A lifting spring runs down the outside of a therapy arm's post. We need the floor of its guard, so that fingers stay out. Measure from the shoulder axis, and outward from the post's axis.

- Post: 36 across, M3 threads 85 and 195 below the shoulder.
- Arm's hub: radius 34, ends 16 out. A nut cap 27 across and a crank boss 12 across, on radius 27, stand out further. The boss swings 130° one way and 95° the other from straight down.
- Spring: 14 across, 29 out, hooked on an 8 mm anchor that leaves the post 230 below.
- Cover: sits on you 21 out. Outline radius 39 round the shoulder and 18 round the anchor, wall 2, inner roof 39.5 out. Its 2.9 mm tapping screws are 27 above the shoulder, and 230 below, 11.5 each side.

The spring doesn't pull on the guard; expect knocks and wiping. 6,000 a year.

The floor carries no spring load, but it needs pillars, saddles and a lip in one piece. At 6,000 a year that means moulded ABS, coloured through, parted on the face where the cover sits.

The floor is 2.5 thick and follows the cover's outline. A window of radius 34 leaves about 1 mm outside the swinging boss. The boss's middle never comes within 50° of the top, so a tongue 13 wide reaches into the window there and carries the upper screw pillar. The anchor passes a 10 mm hole.

Two saddles, hollowed to the post's radius, take the countersunk M3 screws and hold the floor 0.5 clear of the post. Three pillars rise 18.5 to the cover's roof. They are cored from below, so that their thick feet don't sink the surface, and have tapered pilot holes at the top. A lip 1.5 high lies 0.2 inside the cover's wall and centres it.

CAD program (build123d, mm):

```python
"""Spring case; x runs up from the shoulder's axis, z outward from the post's axis."""

import math
from build123d import *

RISER_D = 36
CRANK_R = 27
ANCHOR_DROP = 230
ANCHOR_HOLE = 10
CASE_Z, CASE_T, CASE_LIP, CASE_HOLE, CASE_SCREWS = 18.5, 2.5, 1.5, 34, (85, 195)  # case and cover shut the spring in; outward from the post's axis, and down from the shoulder's
COVER_Z, COVER_T, COVER_R, COVER_END = 41.5, 2, 39, 18
COVER_SCREWS = [(CRANK_R, 0), (-ANCHOR_DROP, -11.5), (-ANCHOR_DROP, 11.5)]  # up from the shoulder's axis, and across
LOW = (Align.CENTER, Align.CENTER, Align.MIN)
HIGH = (Align.CENTER, Align.CENTER, Align.MAX)


def polar(r, angle):
    return r * math.cos(math.radians(angle)), r * math.sin(math.radians(angle))


CASE_TOP, COVER_ROOF = CASE_Z + CASE_T, COVER_Z - COVER_T


def guard_plan(z, inset=0.0):
    """Round the shoulder's crank, and tapering to the anchor."""
    big, small = COVER_R - inset, COVER_END - inset
    lean = math.degrees(math.acos((small - big) / ANCHOR_DROP))
    a, b = Vector(polar(big, lean)), Vector(polar(small, lean)) - Vector(ANCHOR_DROP, 0)
    with BuildSketch(Plane.XY.offset(z)) as plan:
        with BuildLine():
            ThreePointArc((a.X, -a.Y), (big, 0), a)
            Line(a, b)
            ThreePointArc(b, (-ANCHOR_DROP - small, 0), (b.X, -b.Y))
            Line((b.X, -b.Y), (a.X, -a.Y))
        make_face()
    return plan.sketch


with BuildPart() as case:
    extrude(guard_plan(CASE_TOP), amount=-CASE_T, taper=2)
    extrude(guard_plan(CASE_TOP, COVER_T + 0.2), amount=CASE_LIP, taper=2)  # the lip centres the cover
    extrude(guard_plan(CASE_TOP + CASE_LIP, COVER_T + 1.5), amount=-CASE_LIP, taper=2, mode=Mode.SUBTRACT)
    with BuildSketch(Plane.XY.offset(CASE_Z)):  # the crank swings in this window
        Circle(CASE_HOLE)
        with Locations((CASE_HOLE, 0)):
            SlotCenterToCenter(2 * (CASE_HOLE - CRANK_R), 13, mode=Mode.SUBTRACT)
        with Locations((-ANCHOR_DROP, 0)):
            Circle(ANCHOR_HOLE / 2)
    extrude(amount=CASE_T, mode=Mode.SUBTRACT)
    with BuildSketch(Plane.XY.offset(CASE_Z)):  # two saddles sit on the post
        with Locations(*[(-drop, 0) for drop in CASE_SCREWS]):
            RectangleRounded(12, 14, 1)
    extrude(amount=-2.5, taper=2)
    Cylinder(RISER_D / 2, 2 * ANCHOR_DROP, rotation=(0, 90, 0), mode=Mode.SUBTRACT)
    with Locations(*[(-drop, 0, CASE_TOP) for drop in CASE_SCREWS]):
        CounterSinkHole(1.7, 3.4, depth=2 * CASE_T, counter_sink_angle=90)
    with Locations(*[(x, y, CASE_TOP) for x, y in COVER_SCREWS]):
        Cone(3.3, 3, COVER_ROOF - CASE_TOP, align=LOW)
    with Locations(*[(x, y, COVER_ROOF) for x, y in COVER_SCREWS]):
        Cone(1.05, 1.15, 10, align=HIGH, mode=Mode.SUBTRACT)
    with Locations(*[(x, y, CASE_Z) for x, y in COVER_SCREWS]):
        Cone(1.9, 1.7, 9, align=LOW, mode=Mode.SUBTRACT)

result = case.part
```
